This plate is the floor of a small racing quadcopter's body; everything else is fixed to it. Datum: the craft's centre, x to the tail.

- Four arms lie under it at 45 degrees to x. Each has M2 screws 4.5 and 13 mm from the centre, which run into knurled press nuts: 3 mm seat, 1.4 mm grip, 4.5 mm flange on top.
- Circuit boards stand on M2 screws 18.03 mm from the centre, on both axes.
- M2 standoffs at x = -25 and 39.5, y = ±9.
- Two upright camera cheeks, 1.5 mm thick, at y = ±8.75. Each has a tab 6.2 mm long, centred on x = -34, which must sit without play.
- Each rotor lifts its arm with up to 2.5 N, 71 mm from the centre.
- Dry outdoor use; as light as the holes allow.
- 10,000 a year.

The arm screws carry the largest load. An arm lifted by 2.5 N levers on the plate's edge, 16 mm out, and pulls its inner screw with 2.5 x 55 / 11.5 = 12 N. Under a nut's flange that is about 1.4 MPa, which phenolic laminate bears easily. I rout the plate from 1.5 mm sheet, just over the nuts' 1.4 mm grip.

The outline follows the holes. The body is about 22 mm wide behind the arms, and two pointed ears reach out to 42 mm only where the side board screws need them, with 2 mm of sheet outside each hole.

The mortises for the cheeks are round-ended slots, 7.25 x 1.6 mm, because a cutter leaves no square corner. Their ends bear on the tab's four corners, which takes out the play. Screw holes are 2.2 mm. A window between the mortises, three slots and notches at nose and tail complete the outline.

The model, in FreeCAD:

```python
"""Bottom plate."""

import math
import FreeCAD as App
import Part
from FreeCAD import Vector

M2_CLEAR = 2.2
PRESS_NUT_SEAT = 3
PLATE_T = 1.5
ROTORS = [("rear right", 45, -1, 280), ("front right", 135, 1, 291), ("rear left", 315, 1, 96), ("front left", 225, -1, 303)]
ROOT_SCREWS = (4.5, 13)  # from the centre
NOSE = [(-38.2, 3, 6), (-42.5, 9.9, 1.6)]
BOTTOM_OUTLINE = [*NOSE, (-20, 13.2, 6), (-13, 11, 3.5), (0, 22.2, 3), (11.2, 11, 3.5), (42, 11.3, 2.2), (42, 6.6, 2), (38.5, 3.2, 3)]
WINDOW_OUTLINE = [(-35, 3, 1), (-33, 5, 1), (-29, 5, 1)]
STANDOFFS = [(x, side * 9) for x in (-25, 39.5) for side in (1, -1)]
SLOT_W = 1.6
BOTTOM_SLOTS = [(22, 36.5, 0), (19, 36.5, 5), (19, 36.5, -5)]
BAY_W = 16  # for a 14 mm nano camera
CHEEK_Y = (BAY_W + PLATE_T) / 2
TAB_X = -34
MORTISE_L, MORTISE_W = 7.25, 1.6  # its round ends bear on the tab's four corners
STACK_R = 25.5 / math.sqrt(2)
STACK_HOLES = [(STACK_R, 0), (0, STACK_R), (-STACK_R, 0), (0, -STACK_R)]


def outline(half):
    """A face, symmetric about x, from the rows of its upper half."""
    rows = half + [(x, -y, r) for x, y, r in reversed(half) if y]
    rows.reverse()
    points = [Vector(x, y, 0) for x, y, _ in rows]
    arcs = []
    for i, (_, _, r) in enumerate(rows):
        corner = points[i]
        to_last = (points[i - 1] - corner).normalize()
        to_next = (points(i + 1) if callable(points) else points[(i + 1) % len(points)]) - corner
        to_next.normalize()
        half_angle = to_last.getAngle(to_next) / 2
        setback = r / math.tan(half_angle)
        inward = (to_last + to_next).normalize()
        middle = corner + inward * (r / math.sin(half_angle) - r)
        arcs.append((corner + to_last * setback, middle, corner + to_next * setback))
    edges = []
    for i, (start, middle, end) in enumerate(arcs):
        edges.append(Part.Arc(start, middle, end).toShape())
        edges.append(Part.LineSegment(end, arcs[(i + 1) % len(arcs)][0]).toShape())
    return Part.Face(Part.Wire(edges))


def slot(x, y, length, width):
    """A round-ended face along x, centred on (x, y)."""
    r = width / 2
    a = length / 2 - r
    p1, p2 = Vector(x - a, y - r, 0), Vector(x + a, y - r, 0)
    p3, p4 = Vector(x + a, y + r, 0), Vector(x - a, y + r, 0)
    return Part.Face(Part.Wire([
        Part.LineSegment(p1, p2).toShape(),
        Part.Arc(p2, Vector(x + a + r, y, 0), p3).toShape(),
        Part.LineSegment(p3, p4).toShape(),
        Part.Arc(p4, Vector(x - a - r, y, 0), p1).toShape(),
    ]))


def slots(rows):
    return [slot((x0 + x1) / 2, y, x1 - x0, SLOT_W) for x0, x1, y in rows]


def cage_openings():
    """The camera's window and the cheeks' two mortises."""
    return [outline(WINDOW_OUTLINE)] + [slot(TAB_X, side * CHEEK_Y, MORTISE_L, MORTISE_W) for side in (1, -1)]


def along_arm(heading, radius, across=0):
    a = math.radians(heading)
    return radius * math.cos(a) - across * math.sin(a), radius * math.sin(a) + across * math.cos(a)


ROOT_HOLES = [along_arm(heading, r) for _, heading, _, _ in ROTORS for r in ROOT_SCREWS]

up = Vector(0, 0, PLATE_T)
plate = outline(BOTTOM_OUTLINE).extrude(up)
cutters = [face.extrude(up) for face in cage_openings() + slots(BOTTOM_SLOTS)]
for x, y in STANDOFFS + STACK_HOLES:
    cutters.append(Part.makeCylinder(M2_CLEAR / 2, PLATE_T, Vector(x, y, 0)))
for x, y in ROOT_HOLES:
    cutters.append(Part.makeCylinder(PRESS_NUT_SEAT / 2, PLATE_T, Vector(x, y, 0)))

result = plate.cut(cutters)
Part.show(result)
```
